A robot's lift slide reaches out through a 19 mm wide vertical slot on each side of its column, and each slot is closed by two rubber lips that meet in its middle and lie between 74 and 97 mm from the column's axis. On top of the slide's edge, which is 12 mm thick and centred in the slot, a piece is needed that parts the lips as the slide rises at 150 mm/s and lets up to three cables of 4, 4 and 3 mm and a coax of 1.2 mm through to the outside; the edge has two blind holes of 4 mm, 6 mm deep, at 82 and 94 mm from the axis, and further in than 66 mm the slide itself stands 20 mm higher, so the cables come over that. With one on each side, 120 are made a year.

The lips should open gradually and never touch a cable. So the piece is a wedge as thick as the slide, 12 mm, and 22 mm long through the lips. Its sides run together over the last 15 mm into a tip of 0.8 mm radius.

The three cables lie one above the other, with the coax beside them, in a slot 7 mm wide and 14 mm high, whose floor is 20 mm above the slide's edge, level with the slide's higher middle. This leaves walls of 2.5 mm beside them, and 1.8 mm where the sides begin to run together. Side by side the three would need 11 mm, and only 0.5 mm of wall would be left. The whole piece stands about 45 mm high.

Two pegs, 3.7 mm thick and 5 mm long, drop into the holes with room for glue and keep it square. I sinter it in PA12, which is tough and needs no paint. As sintered its face is grainy, and dry rubber drags and wears on it, so its sides and tip are rubbed smooth and the lips get a film of silicone grease.

The model, in CadQuery:

```python
"""Cable duct. Stands on the slide's edge by two pegs, and is as thick as the slide. Its slot holds the cables, one above the other. z = 0 is the slide's edge, and x = 0 lies 88 mm from the column's axis."""

import cadquery as cq

BOND = 0.15  # glue line on plastics
SLIDE_Y = (-2.5, 9.5)
WEDGE_X, WEDGE_PEGS, WEDGE_LONG, DUCT_WAY, DUCT_Z = (77, 99), (82, 94), 15, 7, (75, 89)
MOUNT_HALF = 55

SLIDE_T = SLIDE_Y[1] - SLIDE_Y[0]

half, long, shoulder = SLIDE_T / 2, WEDGE_X[1] - WEDGE_X[0], DUCT_Z[1] - MOUNT_HALF - 4

body = (
    cq.Workplane("YZ")
    .polyline([(-half, BOND), (half, BOND), (half, shoulder), (0, shoulder + WEDGE_LONG + 1), (-half, shoulder)])
    .close()
    .extrude(long / 2, both=True)
    .edges("|X").filter(lambda e: abs(e.Center().z - shoulder) < 0.01).fillet(10)
    .edges("|X and >Z").fillet(0.8)
)

pegs = (
    cq.Workplane("XY")
    .workplane(offset=-5)
    .pushPoints([(x - sum(WEDGE_X) / 2, 0) for x in WEDGE_PEGS])
    .circle((4 - 2 * BOND) / 2)
    .extrude(5 + BOND)
)

slot = (
    cq.Workplane("YZ")
    .center(0, sum(DUCT_Z) / 2 - MOUNT_HALF)
    .rect(DUCT_WAY, DUCT_Z[1] - DUCT_Z[0])
    .extrude(long, both=True)
    .edges("|X").fillet(DUCT_WAY / 2 - 0.5)
)

result = body.union(pegs).cut(slot)
```
